- One of two equal end plates of a mecanum wheel, Ø90 over its rollers. Between them they hold eight rollers.
- Datum: wheel middle, z along the axle toward this plate.
- Rollers: axes 35 mm from the axle, every 45° from the x axis. At x = 35 the axis leans 45° toward +y as z grows. Each is 47 long, Ø20 in the middle and Ø13.4 at its ends, with a 0.2 shim and 0.1 play at each end.
- Roller pins: Ø5 × 54, fixed, with an M3 button screw in each end.
- Hub: face at z = 12, spigot Ø21.96 to z = 20, three M4 threads on a 17.5 radius from 0°, Ø4 dowel at 180°.
- Bearing plate: at z = 26; its Ø34 boss reaches in to z = 21.5.
- Load: up to 520 N from one pin end, toward the axle.
- 400 a year.

Most of the plate is round, so it starts as a turned disc of 6061-T6, Ø86 and 12 mm thick. That leaves 2 mm to the floor. A Ø52 recess, 3.5 mm deep, makes room for the bearing plate's boss.

Each roller end lies in a milled groove on the inner face, 5.3 mm wide at its floor with 45° flanks. One flank stands square to the pin and forms the lug's inner face, on which the shim lies. A V-groove on the outer face does the same for the screw's head and its key. Between them stays a lug 3 mm thick, with a reamed Ø5.03 bore: 520 / (5 × 3) = 35 MPa.

Less than 1 mm of metal is left outside the bore. That is acceptable because the floor pushes the pin toward the axle, into the thick side.

The spigot centres the plate. The dowel sets its angle, so the bores of both plates line up, and three countersunk M4 screws hold it.

The part in build123d (millimetres):

```python
"""Rim right."""

import math
from build123d import *

WHEEL_R = 45
ROLLERS, ROLLER_R, ROLLER_ANGLE = 8, 10, 45
ROLLER_CIRCLE = WHEEL_R - ROLLER_R
ROLLER_L = 46
THRUST_FLANGE = 0.5
SHIM, END_PLAY = (5.05, 10, 0.2), 0.1  # DIN 988 5 x 10 x 0.2, on which the flange at the roller's end runs, and the play at each end
PIN_D = 5
LUG_IN = ROLLER_L / 2 + THRUST_FLANGE + END_PLAY + SHIM[2]  # the lug's two faces, along the pin
LUG_OUT = LUG_IN + 3
RIM_D, RIM_IN, RIM_OUT, RIM_RECESS_D, RIM_WEB = 86, 12, 24, 52, 20.5
SEAT_FLOOR, SEAT_WIDE, SEAT_END = 21.4, 5.3, 30  # the groove that a roller's end lies in, 0.5 clear of the moulded tread
HEAD_ROOM, HEAD_END = 4.5, 30  # the groove that a screw's head and its key lie in
HUB_SPIGOT = 22
HUB_CIRCLE = 17.5
HUB_SCREWS = 3
DOWEL_D, DOWEL_PLAY = 4, 0.03
CLEAR = {3: 3.4, 4: 4.5, 5: 5.5, 6: 6.6}
SUNK = {3: 6.8, 4: 9, 5: 11.3}  # countersinks for ISO 10642
DOWN = (Align.CENTER, Align.CENTER, Align.MAX)
SLANT = math.sin(math.radians(ROLLER_ANGLE))


def facing(at, out, across=None):
    """A place whose z points along out."""
    return Location(Plane(origin=at, x_dir=across, z_dir=out))


def polar(r, angle):
    return r * math.cos(math.radians(angle)), r * math.sin(math.radians(angle))


def hole(d, depth):
    Cylinder(d / 2, depth, align=DOWN, mode=Mode.SUBTRACT)


def countersink(d):
    Cone(0, d / 2, d / 2, align=DOWN, mode=Mode.SUBTRACT)


def sunk_hole(size, depth):
    hole(CLEAR[size], depth)
    countersink(SUNK[size])


def turned(*points):
    """The half section of a round piece, from (radius, z) corners."""
    return Face(Wire.make_polygon([(r, 0, z) for r, z in points]))


RIM_SCREWS = [polar(HUB_CIRCLE, 360 * k / HUB_SCREWS) for k in range(HUB_SCREWS)]
RIM_DOWEL = (-HUB_CIRCLE, 0)
SEAT_MIDDLE = 2 * LUG_IN * SLANT - SEAT_FLOOR - SEAT_WIDE / 2  # across the groove, from the roller's middle
HEAD_MIDDLE, HEAD_FLOOR = (LUG_OUT + HEAD_ROOM) * SLANT, (LUG_OUT - HEAD_ROOM) * SLANT


def rim_groove(floor_w, depth):
    """A groove with 45 degree flanks and a round end: floor on z = 0, open to +z, running out along +x."""
    with BuildPart() as groove:
        with BuildSketch(Plane.YZ):
            Polygon(*([(-floor_w / 2, 0)] if floor_w else []), (floor_w / 2, 0), (floor_w / 2 + depth, depth), (-floor_w / 2 - depth, depth), align=None)
        extrude(amount=RIM_D / 4)
        Cone(floor_w / 2, floor_w / 2 + depth, depth, arc_size=180, rotation=(0, 0, 90), align=None)
    return groove.part


def roller_place(hand, k):
    """z along roller k, x radially out; hand is 1 for a right-hand wheel and -1 for a left-hand one."""
    return Rot(0, 0, 360 * k / ROLLERS) * facing((ROLLER_CIRCLE, 0, 0), (0, hand * SLANT, SLANT), (1, 0, 0))


seat, head_seat = rim_groove(SEAT_WIDE, SEAT_FLOOR - RIM_IN + 1), rim_groove(0, RIM_OUT - HEAD_FLOOR + 1)
with BuildPart() as rim:
    revolve(turned((HUB_SPIGOT / 2, RIM_IN + 0.5), (HUB_SPIGOT / 2 + 0.5, RIM_IN), (RIM_D / 2 - 0.5, RIM_IN), (RIM_D / 2, RIM_IN + 0.5), (RIM_D / 2, RIM_OUT - 0.5),
                   (RIM_D / 2 - 0.5, RIM_OUT), (RIM_RECESS_D / 2, RIM_OUT), (RIM_RECESS_D / 2, RIM_WEB), (HUB_SPIGOT / 2, RIM_WEB)), Axis.Z)
    with PolarLocations(0, ROLLERS):
        with Locations(Location((SEAT_END, SEAT_MIDDLE, SEAT_FLOOR), (180, 0, 0))):
            add(seat, mode=Mode.SUBTRACT)
        with Locations((HEAD_END, HEAD_MIDDLE, HEAD_FLOOR)):
            add(head_seat, mode=Mode.SUBTRACT)
    with Locations(*[roller_place(1, k) * Pos(0, 0, LUG_OUT + 1) for k in range(ROLLERS)]):
        hole(PIN_D + DOWEL_PLAY, LUG_OUT - LUG_IN + 2)
    with Locations(*[(x, y, RIM_WEB) for x, y in RIM_SCREWS]):
        sunk_hole(4, RIM_WEB - RIM_IN)
    with Locations((*RIM_DOWEL, RIM_WEB)):
        hole(DOWEL_D + DOWEL_PLAY, RIM_WEB - RIM_IN)

result = rim.part
```
